- Contact face of one main finger in a 2500 A breaker pole; eight fingers share the current.
- Datum: the finger's pivot, contacts closed. The finger has a flat 14 mm high and 10 mm wide, 17 mm behind the pivot and centred 23 mm above it.
- The finger consists of two 5 mm copper leaves side by side, which this part must also join. The next finger stands 0.1 mm away.
- It meets a flat fixed contact of silver and tin oxide, 20 mm behind the pivot.
- Springs press it on with 64 N. Between first touch and fully closed the finger turns about 7°; its upper end leans toward the fixed contact at first.
- Current: 2500 / 8 = 312 A steady, and 110 / 8 = 14 kA peak in a fault.
- 10,000 operations; 84,000 pieces a year.

A flat tip on a finger that turns 7° would first touch with its upper edge, and wear there. This one is crowned to a 30 mm radius. It touches 30 x sin 7° = 3.7 mm above its middle, still inside the 6 mm half height, and rolls to the middle as the contact closes. The spot that makes and breaks is therefore not the spot that carries the steady current.

Silver-nickel conducts well and doesn't readily weld to the silver-tin oxide opposite. At 84,000 a year it is pressed from powder and sintered, which forms the crown without machining.

The tip is 8 mm wide, 12 mm high and 3 mm thick at the crown, falling to 2.4 mm at its ends. It lies 4 mm on each leaf, so one brazed joint ties the two together. It also stays 1 mm inside the finger's sides, which keeps the braze out of the 0.1 mm gap to the next finger.

The model, in CadQuery:

```python
"""Finger tip. Crowned, so that it rolls on the fixed contact.

The origin is the middle of its brazed face, not the finger's pivot: x runs across the leaves, y along the finger's height, z toward the fixed contact.
"""

import cadquery as cq

TIP_T = 3
LEAF_T = 5
FINGER_TIP_W = 8
FINGER_T = 2 * LEAF_T  # two leaves side by side, which this tip joins

crown = cq.Workplane("YZ").center(0, TIP_T - 30).circle(60 / 2).extrude(FINGER_T, both=True)

result = (
    cq.Workplane("XY")
    .box(FINGER_TIP_W, 12, TIP_T, centered=(True, True, False))
    .intersect(crown)
)
```
